At the mouth of a drone's hull, an arm tube of 30 mm, ground outside, slides out of a fixed guide tube of 35 mm, and this piece must guide it there and lock it by hand. The guide ends 8 mm inside the piece and is joined to it for good. In flight the arm presses across the piece with about 570 N. The lock is a bought lever with an M4 x 16 stud and a 9 mm foot, worked from above, beside the tube. A foam ring, 41 mm outside and 34.6 mm inside, seals against the inner face, and an O-ring of 30 x 2 mm must wipe the sliding tube, as rain and grit reach it. Yearly quantity: 240.

One piece has to stay rigid on the guide and yet close on the arm. I mill it from 6061-T6 bar, 26 mm long, and separate the two jobs with slits.

The inner 14 mm is a closed ring of 39 mm. It holds a 35.2 mm socket for bonding, 8 mm deep, and the O-ring's groove, 33.4 mm across, which squeezes the 2 mm cord by 0.3 mm. Metal stands on both sides of the groove.

Beyond it a 1 mm cross slit frees nearly half of the outer band from the ring, and a 2.5 mm slit opens the band at its lug. The bore of 30.2 mm lets the arm slide when the lever is open.

The lug is 16 mm high to match the stud. The stud stands 23.5 mm out, so the lever's foot just clears the fillet at the lug's root. The bond needs a load test.

The model, in CadQuery:

```python
"""Collar. Along z, outward; the lug points to +x, and the lever's screw comes from +y."""

import cadquery as cq

ARM_D = 30
GUIDE_D = 35
COLLAR_L, COLLAR_D, COLLAR_BAND_D, COLLAR_STEP = 26, 39, 37, 14
COLLAR_SOCKET, WIPER_LAND, WIPER_D, WIPER_W, SLIDE_PLAY, GUIDE_GLUE = 8, 1.5, 33.4, 2.5, 0.2, 0.2
LUG_Y, LUG_H, LEVER_Y, SLIT_W, CROSS_SLIT_W, CROSS_SLIT_Y = 29, 16, 23.5, 2.5, 1, 2
CLEAR = {2.5: 2.9, 3: 3.4, 4: 4.5, 5: 5.5}
LEAD_IN = 0.4
LEVER_X = (COLLAR_STEP + CROSS_SLIT_W + COLLAR_L) / 2

COLLAR_BORES, WIPER_Z = ((ARM_D + SLIDE_PLAY, COLLAR_L), (GUIDE_D + GUIDE_GLUE, COLLAR_SOCKET)), COLLAR_SOCKET + WIPER_LAND  # bores as diameter, depth


def collar_band():
    """The collar's slit band with its lug."""
    length = COLLAR_L - COLLAR_STEP
    lug = cq.Workplane("XY", origin=(0, 0, COLLAR_STEP)).box(LUG_Y, LUG_H, length, centered=(False, True, False))
    return (
        cq.Workplane("XY", origin=(0, 0, COLLAR_STEP))
        .circle(COLLAR_BAND_D / 2)
        .extrude(length)
        .union(lug)
        .edges("|Z").edges("<X").fillet(3.5)
        .edges("|Z").edges(">X").fillet(1)
    )


collar = cq.Workplane("XY").circle(COLLAR_D / 2).extrude(COLLAR_STEP).union(collar_band())
for d, depth in COLLAR_BORES:
    collar = collar.cut(cq.Workplane("XY").circle(d / 2).extrude(depth))
collar = collar.cut(cq.Workplane("XY", origin=(0, 0, WIPER_Z)).circle(WIPER_D / 2).extrude(WIPER_W))

inner_wire = cq.selectors.LengthNthSelector(0)
collar = collar.faces("<Z").wires(inner_wire).edges().chamfer(LEAD_IN)
collar = collar.faces(">Z").wires(inner_wire).edges().chamfer(LEAD_IN)

slits = cq.Workplane("XY", origin=(CROSS_SLIT_Y, 0, COLLAR_STEP))
collar = collar.cut(slits.box(LUG_Y, COLLAR_D, CROSS_SLIT_W, centered=(False, True, False)))
collar = collar.cut(slits.box(LUG_Y, SLIT_W, COLLAR_L, centered=(False, True, False)))

screw = cq.Workplane("XZ", origin=(LEVER_Y, 0, LEVER_X))
collar = collar.cut(screw.circle(CLEAR[4] / 2).extrude(-LUG_H))
collar = collar.cut(screw.circle(4 / 2).extrude(LUG_H))

result = collar
```
